Four folding arms on a small quadcopter are held by sprung plungers, and one piece should guide all four and carry the circuit board above them. It's 100,000 a year.

Datum: body centre line, z up. The plungers slide along the diagonals at z 10.5. Each is 3 mm square, with its back 12.65 from the centre when extended, and moves 2.2 inward. Behind it is a spring 3 mm across and 10 mm long as fitted, which pushes with 10 N, and 18 N when the plunger is in. The plungers' noses also get a side push of up to about 10 N, up or down. Each arm's hub sweeps a 5.8 mm radius round a hinge 23 out. The body's floor closes everything from below at z 8.9. The board's underside is at z 13.05; two 1.7 mm screws at (±13.5, 0) pass up through this piece and the board into the body. Over each plunger, a rib of the body stands on the board about 16 to 17 mm out.

The springs come in opposite pairs, so I let them push against each other. The frame is a cross of four channels whose inner ends back onto a common hub, with 1.2 mm of wall behind each spring. With one plunger fully in and the opposite one at rest, only the 8 N between them is left of the springs' push for the screws and the body. The noses' side push of up to 10 N comes on top. Downward it goes straight into the body's floor, and upward through the channel's roof and the board into the rib above, so the thin bar to the screws needn't carry it.

The channels are open below, because the body's floor closes them. So one core forms them with no slides, and springs and plungers are simply laid in. They are about 3.2 mm wide for the 3 mm plungers, with side walls of about 1 mm, and end 17.1 mm out, 0.1 mm short of the hub's sweep.

A 0.95 mm web roofs the channels, and its flat top carries the board. A bar of the same thickness, 3.6 mm wide, reaches out to the two screws. A square hole cored into the hub from below avoids a thick lump there.

It is moulded in ABS and parted at the flat face under the board.

CAD program (FreeCAD, mm):

```python
"""Detent frame."""

import FreeCAD as App
import Part
from FreeCAD import Vector
from math import radians, tan

RIB = 0.95
DRAFT = 1.0
HINGE_R = 23
HINGE_Z = 10.5
ARMS = {"front left": (225, -1, 15), "front right": (315, 1, 12), "rear right": (45, -1, -5), "rear left": (135, 1, 0)}
HEADINGS = [heading for heading, _, _ in ARMS.values()]
LOBE_R = 5.8
NOSE_R, NOSE_X = 1.5, 5.1
PLUNGER_L = 6.75
CHANNEL = 3.2
SPRING_FITTED = 10
SPRING_R = HINGE_R - NOSE_X + NOSE_R - PLUNGER_L - SPRING_FITTED
PLAY = 0.1
CLEAR_D = 1.9
POST_D = 3.6
CEILING_Z = HINGE_Z - CHANNEL / 2
FRAME_Z = HINGE_Z + CHANNEL / 2
SWEEP_R = LOBE_R + 0.2
FRAME_END = HINGE_R - SWEEP_R + PLAY
BOARD_Z = FRAME_Z + RIB
BOARD_SCREWS = [(-13.5, 0), (13.5, 0)]

Z_AXIS = Vector(0, 0, 1)


def prism(x0, x1, y, z0, z1, draft=DRAFT):
    """A rectangle from x0 to x1 and -y to y at z0, drawn up or down to z1 and narrowing on the way."""
    inset = abs(z1 - z0) * tan(radians(draft))
    low, high = (0, inset) if z1 > z0 else (inset, 0)
    # a wedge narrows along its y axis, which is then turned up to z
    wedge = Part.makeWedge(
        x0 + low, min(z0, z1), -y + low, -y + high, x0 + high,
        x1 - low, max(z0, z1), y - low, y - high, x1 - high,
    )
    return wedge.rotated(Vector(0, 0, 0), Vector(1, 0, 0), 90)


def slot_bar(x, d, z0, z1, draft=DRAFT):
    """A round-ended bar between centres at -x and x, d wide at the top z1 and narrowing down to z0."""
    top = d / 2
    bottom = top - (z1 - z0) * tan(radians(draft))
    section = Part.makePolygon([
        Vector(-x, -bottom, z0),
        Vector(-x, bottom, z0),
        Vector(-x, top, z1),
        Vector(-x, -top, z1),
        Vector(-x, -bottom, z0),
    ])
    middle = Part.Face(section).extrude(Vector(2 * x, 0, 0))
    end = Part.makeCone(bottom, top, z1 - z0, Vector(0, 0, z0), Z_AXIS, 180)
    right = end.rotated(Vector(0, 0, 0), Z_AXIS, -90).translated(Vector(x, 0, 0))
    left = end.rotated(Vector(0, 0, 0), Z_AXIS, 90).translated(Vector(-x, 0, 0))
    return middle.multiFuse([left, right]).removeSplitter()


def at_corners(*shapes):
    return [shape.rotated(Vector(0, 0, 0), Z_AXIS, heading) for heading in HEADINGS for shape in shapes]


def make_detent_frame():
    """A cross of four channels that carries the flight board and guides springs and plungers; the lower shell closes it."""
    inner, outer = CHANNEL / 2 + 0.02, CHANNEL / 2 + RIB + 0.1
    arms = at_corners(prism(-1, FRAME_END, outer, BOARD_Z, CEILING_Z, 0.5))
    bar = slot_bar(BOARD_SCREWS[1][0], POST_D, FRAME_Z, BOARD_Z)
    frame = arms[0].multiFuse(arms[1:] + [bar]).removeSplitter()

    cuts = at_corners(prism(SPRING_R - 0.03, FRAME_END + 1, inner, CEILING_Z, FRAME_Z, 0.5))
    cuts.append(prism(-1.4, 1.4, 1.4, CEILING_Z, FRAME_Z, 0.5).rotated(Vector(0, 0, 0), Z_AXIS, 45))
    cuts += [Part.makeCylinder(CLEAR_D / 2, BOARD_Z - FRAME_Z, Vector(x, y, FRAME_Z)) for x, y in BOARD_SCREWS]
    return frame.cut(cuts).removeSplitter()


result = make_detent_frame()
Part.show(result)
```
